The latch of an oven door is screwed to the door's thin upright edge. This part sits inside that edge and receives the screws.

- Datum: midway between two M5 screws, 36 apart on an upright line. They reach 7.8 mm past the inner sheet.
- The inner sheet is 1 mm steel, unbroken, and runs 200 up and down from the datum. The outer sheet, 1.2 mm, has an opening 71 high for the latch, beginning 7.5 in front of the screw line.
- A hand pushes the latch's handle with 70 N, 77.5 mm behind the screw line. That twists the door's edge about an upright axis. The twist must reach sound sheet above and below the opening.
- Room: 7.5 either side of the screw line, 20 deep.
- Nobody can reach the back to hold a nut.
- Indoors, warm. 2,000 a year.

The push makes 70 x 77.5 = 5.4 N m, right where the outer sheet is cut away. A short tapped plate would leave that twist to thin sheet beside the opening. So this one is a bar, 240 long: it runs 84 mm past the opening at each end and hands the twist on there.

The width is 14, which fits the 15 mm available. At 6 mm thick, half the twist each way gives 2,700 / (0.25 x 14 x 6²) = 21 MPa of shear in the full section, low for S235. Six millimetres also gives M5 more than one diameter of thread, and the screws' 7.8 mm passes right through it.

Laser cutting makes the outline, with 2 mm corners; the two holes are drilled and tapped in a jig. Two spot welds near each end fix the bar to the inner sheet, so it can't turn or drop while the latch is screwed on. They also hand on the twist: 2,700 N mm over the 7 mm from the bar's middle to its edge pulls each pair with 390 N, and one sound weld in 1 mm steel holds over 1 kN. The bar is six times as thick as the sheet, though, and draws heat from the weld, so the settings are proved first by peeling a sample apart.

The model, in build123d:

```python
"""Latch nut plate. Long, to lead the handle's twist past the opening in the door's edge.
Drawn lying down: x runs up the door's edge, and z = 0 lies on the inner sheet. Origin: midway between the screws"""

from build123d import *

M5 = (5, 0.8)
PLATE_W, PLATE_PITCH = 14, 36  # the bar's width, and the distance between its screws
TWO_HOLES = (-PLATE_PITCH / 2, PLATE_PITCH / 2)
LATCH_NUT_PLATE = (240, 6, TWO_HOLES)


def nut_plate(length, thick, holes):
    """A flat bar along x, tapped M5 at the holes' places on its middle line"""
    with BuildPart() as plate:
        with BuildSketch():
            RectangleRounded(length, PLATE_W, 2)
        extrude(amount=thick)
        with Locations(*[(x, 0) for x in holes]):
            Hole(M5[0] / 2)
    return plate.part


result = nut_plate(*LATCH_NUT_PLATE)
```
